- Hangs under a boat's motor pod and meets the river bed before the propeller does.
- Datum: the pod's bottom flat, below the steering axis; x runs aft, in mm.
- The flat runs from x = -25.5 to 29.5 and has M3 threads 8.5 deep at x = -8 and 20. Ahead of it and behind it the round pod bulges 4 below the flat, with a square step at each end; aft, it tapers away from x = 49.
- Propeller: its tips sweep 20 below the flat; below the flat, no blade comes ahead of x = 75.
- The boat's skegs reach 37 below the flat and should touch first.
- A slide over gravel should lift the pod. A snag must tear the fin off at roughly 280 N, leaving the pod unharmed.
- Always under water, at up to 4 m/s.
- 120 a year, plus spares.

This part is meant to be lost, so it must be cheap and quick to replace. Printed PA12 is tough, doesn't corrode and needs no tool for the curved shape.

- **Depth:** 24, which is 4 below the propeller's tips and 13 above the skegs'.
- **Leading edge:** it slopes down from x = -25 to 30 at about 20°, so the pod rides up over what it meets.
- **Section:** a foil 14 thick, cut off at x = 67, which is at least 8 ahead of the blades at that depth.
- **Top:** relieved by 4.2 from x = 25 aft, to clear the round pod, also when a snag pushes the fin back.
- **Fixing:** two counterbored holes leave 6 mm under the heads of nylon M3 × 12 screws. 280 N over their two 5 mm² cores is 28 MPa of shear, and the blow's lever adds tension. The screws should part there, which a pull test has to confirm, as the fin is free to slide: its top ends 4.5 mm ahead of the pod's step at x = 29.5, which is more than a screw's thickness. A top that filled the flat to x = 29 would butt against that step after 0.5 mm, which would take the shear off the screws, and the fin would stay on at 280 N.

CAD program (build123d, mm):

```python
"""Pod fin. It hangs from z = 0; its swept edge lifts the pod over what it meets."""

from build123d import *

SIDES = (-1, 1)  # port, starboard
M3_CLEAR = 3.4
STRUT_RELIEF = 4.2
FLAT_FORE = -25
FIN_TOP_AFT = 25  # so far ahead of the pod's step that a snag can slide the fin and shear its screws
FOIL_TAIL = 1.5  # radius of a trailing edge
FIN_FOIL, FIN_THICKEST, FIN_DEEP, FIN_NOSE, FIN_SOLE, FIN_SCREWS, FIN_SEAT, FIN_COUNTERBORE = (30, 76, 14), 5, 24, 4, (30, 67), (-8, 20), 6, 6.5
TAIL_JOINT = 47


def foil(fore, aft, thick):
    """A streamlined section, thickest at the origin: an elliptic nose, and two arcs to a rounded tail."""
    with BuildSketch(mode=Mode.PRIVATE) as section:
        with BuildLine():
            add(Edge.make_ellipse(fore, thick / 2, start_angle=90, end_angle=270))
            for s in SIDES:
                TangentArc((0, s * thick / 2), (aft, 0), tangent=(1, 0))
        make_face()
        fillet(section.vertices().sort_by(Axis.X)[-1], FOIL_TAIL)
    return section.face()


OVER = Rot(180, 0, 0)

fore, heel = FIN_SOLE
with BuildPart() as fin:
    extrude(Pos(FIN_THICKEST, 0) * foil(*FIN_FOIL), amount=FIN_DEEP, dir=(0, 0, -1))
    with BuildSketch(Plane.XZ) as side:
        Polygon((FLAT_FORE, 0), (FLAT_FORE, -FIN_NOSE), (fore, -FIN_DEEP), (heel, -FIN_DEEP), (heel, -FIN_DEEP / 2), (TAIL_JOINT + 8, -STRUT_RELIEF), (FIN_TOP_AFT, -STRUT_RELIEF), (FIN_TOP_AFT, 0), align=None)
        fillet(side.vertices().group_by(Axis.Y)[0], 6)
    extrude(amount=FIN_FOIL[2], both=True, mode=Mode.INTERSECT)
    with Locations([Pos(x, 0, -FIN_DEEP) * OVER for x in FIN_SCREWS]):
        CounterBoreHole(M3_CLEAR / 2, FIN_COUNTERBORE / 2, FIN_DEEP - FIN_SEAT)

result = fin.part
```
